Please hang a small floor projector under the robot's tray. It throws a warning line on the floor beside the robot.

Take the tray's underside as zero height, and the plane of the projector's back as zero outward. The projector is 30 mm wide, 20 mm high and 20 mm deep, and weighs 30 g. Its centre is 81 mm below the tray. Its back has two M3 threads 20 mm apart, level, with a 7.5 × 6 mm plug socket midway between them. The tray has two 4.5 mm holes, 18 mm apart along the projector's width and 14 mm outward; screws come from above, and nobody can hold a nut below.

Nothing may hang lower than 95 mm, for sills. Expect splashes from wet floors. Each robot has three, so 1,200 a year.

With 30 g to carry, stiffness against knocks decides more than strength. One angle in 2 mm mild steel does it: laser-cut, bent once and powder-coated against splashes.

The short leg lies against the tray and reaches 22 mm outward over the projector. It has two 5.4 mm holes for self-clinching M4 nuts, so the screws from above need no second hand. The long leg stands behind the projector and ends level with its underside, 91 mm below the tray, so the bracket itself costs no ground clearance.

Two 3.4 mm holes take the projector's screws from behind. The 11 mm hole between them passes the plug, which measures 9.6 mm across its corners. At 32 mm the bracket is just wider than the projector.

The model, in CadQuery:

```python
"""Light bracket. x = 0 is the plane of the projector's back; z = 0 is the projector's centre, so the tray's underside lies at z = 81.
TRAY_Z and FLOOR_LIGHT_Z are heights above the floor."""

import cadquery as cq

TRAY_Z = 122
FLOOR_LIGHT_Z = 41
LIGHT_BRACKET_T = 2
CLINCH = {3: (4.2, 6.3, 1.5), 4: (5.4, 7.9, 2), 5: (6.4, 8.7, 2), 6: (8.7, 11, 4)}  # self-clinching nuts: hole, body, height
CLEAR = {3: 3.4, 4: 4.5, 5: 5.5, 6: 6.6, 8: 9}

HANGER_HOLES = [(14, 9), (14, -9)]


def hanger(z, t, fixing, *hole_sets):
    """An angle of thickness t under the tray that carries something at the height z."""
    top = TRAY_Z - z
    bracket = (
        cq.Workplane("XZ")
        .polyline([(22, top), (-t, top), (-t, -10), (0, -10), (0, top - t), (22, top - t)])
        .close()
        .extrude(16, both=True)
        .edges("|Y and <X and >Z")
        .fillet(2 * t)
        .edges(cq.selectors.NearestToPointSelector((0, 0, top - t)))
        .fillet(t)
    )
    for d, points in hole_sets:
        bracket = bracket.cut(cq.Workplane("YZ").pushPoints(points).circle(d / 2).extrude(-t))
    return bracket.cut(cq.Workplane("XY").pushPoints(HANGER_HOLES).circle(fixing / 2).extrude(top))


result = hanger(FLOOR_LIGHT_Z, LIGHT_BRACKET_T, CLINCH[4][0], (CLEAR[3], [(10, 0), (-10, 0)]), (11, [(0, 0)]))
```
